- Output shaft of a gear motor; it passes torque from a gear wheel to a customer's shaft inside it.
- Stations run from the machine's mounting face, positive into the gearbox.
- Customer's shaft: 40 h6 with a 12 mm key, entering from either end. It is held by a bore circlip (groove 42.5 × 1.85) 24 mm in from the opposite end.
- Ball bearings, 55 bore, at 12 to 30 and 99 to 117.
- Lip seals for 55 mm at −3 to 7 and 122.5 to 132.5.
- Wheel: bore 60, hub 90, from 45 to 79. Its key is 12 × 8 × 28, centred at 61. A loose spacer fills 30 to 45.
- The wheel already lies in the case when the shaft is pushed through it, cold, from the motor end.
- The machine's recess ends at −10.
- 586 N m peak, 1.8 kN thrust either way, 516 rpm, in oil.
- 300 a year.

The shaft is turned from thick C45 tube. Its skin is hardened for the seal lips, and seats and bore are ground. It is 145 long, from −7.5 to 137.5.

The wheel seat is 60.08, so the wheel grips 0.08 tight. The pressure is about 54 MPa, and 54 × π × 60 × 23 × 0.12 × 30 gives some 840 N m, above the peak even with a little lost at the keyway. The first 9.5 mm of the seat are 59.96 and slide, so the key finds its slot before the fit bites. A 66 mm collar stops the wheel at 79.

That grip closes the bore by about 0.04, so the bore is relieved to 40.6 from 38 to 86. The customer's shaft then still slides in.

The wheel's keyseat lies opposite the bore's keyway and leaves 4.7 mm of wall. On the same side only 1.7 would remain. Each end has its own circlip groove.

The model, in CadQuery:

```python
"""Hollow shaft. Its axis is z, and z = 0 is its end at station -7.5; names in _X are stations."""

import math
import cadquery as cq

LEAD_IN = 0.5
SEAT_OVER = 0.01  # bearing seats on shafts are k5; the outer rings slide in bores of H6
PILOT_PLAY = 0.04  # a keyed press seat begins with a length that slides, so that the key is in its keyway before the fit bites
OUTPUT_BEARING = (55, 90, 18)
SHAFT_X, SHAFT_L = -7.5, 145
BORE_D, BORE_KEYWAY, BORE_GROOVE = 40, (12, 3.3), (42.5, 1.85, 24)  # 40 H7, DIN 6885 keyway, groove for a DIN 472 ring
BORE_GROOVE_Z = (BORE_GROOVE[2], SHAFT_L - BORE_GROOVE[2] - BORE_GROOVE[1])  # the driven shaft may enter from either end
BORE_RELIEF = (40.6, 38, 86)  # diameter and stations: the grip of the pressed wheel closes the bore by 0.04 here
OUTPUT_BEARING_X = (12, 99)
OUTPUT_WHEEL_X, OUTPUT_WHEEL_W, OUTPUT_WHEEL_BORE, OUTPUT_SHRINK = 45, 34, 60, 0.08
OUTPUT_KEY = (12, 8, 28, 5, 3.3)
OUTPUT_KEY_X, OUTPUT_PILOT_X = 61, 55  # the middle of the key, and the end of the sliding length
COLLAR_D = 66


def contour(origin, runs, inside=False):
    """A turned outline as (radius, z) from runs of (diameter, station where it ends, chamfer of its free corners)."""
    points, start, way = [], 0, 1 if inside else -1
    for k, (d, end, edge) in enumerate(runs):
        end -= origin
        before, after = (min(edge, max(way * (runs[i][0] - d) / 2, 0)) if 0 <= i < len(runs) else edge for i in (k - 1, k + 1))
        for point in ((d / 2 + way * before, start), (d / 2, start + before), (d / 2, end - after), (d / 2 + way * after, end)):
            if not points or math.dist(point, points[-1]) > 1e-6:
                points.append(point)
        start = end
    return points


OUTPUT_WHEEL_END_X = OUTPUT_WHEEL_X + OUTPUT_WHEEL_W
HOLLOW_SHAFT = (contour(SHAFT_X, [(OUTPUT_BEARING[0] + SEAT_OVER, OUTPUT_WHEEL_X + 0.5, 1.5), (OUTPUT_WHEEL_BORE + OUTPUT_SHRINK, OUTPUT_WHEEL_END_X, 1),
                                  (COLLAR_D, OUTPUT_BEARING_X[1], LEAD_IN), (OUTPUT_BEARING[0] + SEAT_OVER, SHAFT_X + SHAFT_L, 1.5)]),
                contour(0, [(BORE_D, SHAFT_L, 1.5)], True))


def turned(outside, inside):
    """A hollow turned piece from its two outlines."""
    return cq.Workplane("XZ").polyline([*outside, *reversed(inside)]).close().revolve(360, (0, 0, 0), (0, 1, 0))


def groove(small, large, z, width):
    return cq.Workplane("XY", origin=(0, 0, z)).circle(large / 2).circle(small / 2).extrude(width)


def shaft_keyseat(key, d, z):
    """A closed keyseat on the piece's -x side."""
    seat = cq.Plane(origin=(key[3] - d / 2, 0, z), xDir=(0, 0, 1), normal=(-1, 0, 0))
    return cq.Workplane(seat).slot2D(key[2], key[0]).extrude(key[3] + 1)


def pilot(d, z, length):
    """The sliding length of a press seat."""
    return groove(d - PILOT_PLAY, d + 1, z, length)


def hub_keyway(width, reach, length):
    """A keyway through a bore, on the piece's +x side."""
    return cq.Workplane("XY").box(reach, width, length, centered=(False, True, False))


shaft = turned(*HOLLOW_SHAFT)
shaft = shaft.cut(pilot(OUTPUT_WHEEL_BORE, OUTPUT_WHEEL_X - SHAFT_X, OUTPUT_PILOT_X - OUTPUT_WHEEL_X))
for z in BORE_GROOVE_Z:
    shaft = shaft.cut(groove(BORE_D - 1, BORE_GROOVE[0], z, BORE_GROOVE[1]))
shaft = (
    shaft
    .cut(groove(BORE_D - 1, BORE_RELIEF[0], BORE_RELIEF[1] - SHAFT_X, BORE_RELIEF[2] - BORE_RELIEF[1]))
    .cut(hub_keyway(BORE_KEYWAY[0], BORE_D / 2 + BORE_KEYWAY[1], SHAFT_L))
    .cut(shaft_keyseat(OUTPUT_KEY, OUTPUT_WHEEL_BORE, OUTPUT_KEY_X - SHAFT_X))
)

result = shaft
```
